We need the eye for each end of a thin push rod that tilts a haptic arm's wrist, 80 a year. Origin: the middle of the pivot, with the rod leaving along +x and the pivot's axis along z.

The rod is a carbon tube, 8 mm outside and 6 mm inside, centred on the x axis. The pivot is an M4 screw through two ball bearings, 4 x 9 x 4 mm each, that lie side by side from z = -4 to z = 4. Their outer rings need a firm seat. The lever it swings past has its face at z = -6.

The rod pushes and pulls with up to 238 N, and play would be felt in the user's hand. The two pivots of a finished rod must be parallel, and we have no special fixture for joining it.

Parallel pivots without a fixture suggest flat faces. The body is a 10.4 mm thick block of 6061, symmetrical about the rod, so both ends lie on one flat plate while the glue cures.

The bearings go in from one side, into a bore 0.01 mm under their 9 mm, down to a lip 1.2 mm thick. A 7 mm hole through the lip keeps it off the inner ring. The lower face lies at z = -5.2, 0.8 mm clear of the lever.

The eye is 12 mm across, with 1.5 mm of wall round the bearings. The rod bottoms in a socket 8.1 mm across and 9 mm deep, which sets its length; 0.1 mm on the diameter is room for glue. The joint's area is π x 8 x 9 = 226 mm², so 238 N gives about 1 MPa. Milling from plate on three sides suits the small number.

CAD program (CadQuery, mm):

```python
"""Rod end."""

import cadquery as cq

LEAD = 0.4  # chamfer round the two flat faces
GLUE = 0.1
PRESS = 0.02
B684 = (4, 9, 4, 0, 0)
ROD_D = 8
ROD_END_D = 12
ROD_END_W = 10.4
ROD_END_L = 17.5
ROD_SOCKET = 9


def seat(bearing):
    """The bore for an outer ring; small ones sit lighter, and lie against a flange or shoulder."""
    return bearing[1] - (PRESS if bearing[1] > 25 else PRESS / 2)


def make_rod_end():
    """The rod leaves along +x, and bottoms in its socket; both ends lie on one flat plate while the glue cures. Two bearings go in from +z."""
    r = ROD_END_D / 2
    return (
        cq.Workplane("XY")
        .moveTo(0, -r)
        .lineTo(ROD_END_L, -r)
        .lineTo(ROD_END_L, r)
        .lineTo(0, r)
        .threePointArc((-r, 0), (0, -r))
        .close()
        .extrude(ROD_END_W / 2, both=True)
        .faces("|Z")
        .edges()
        .chamfer(LEAD)
        .faces(">Z")
        .workplane(origin=(0, 0, 0))
        .cboreHole(7, seat(B684), ROD_END_W / 2 + B684[2])
        .faces(">X")
        .workplane(origin=(0, 0, 0))
        .hole(ROD_D + GLUE, ROD_SOCKET)
    )


result = make_rod_end()
```
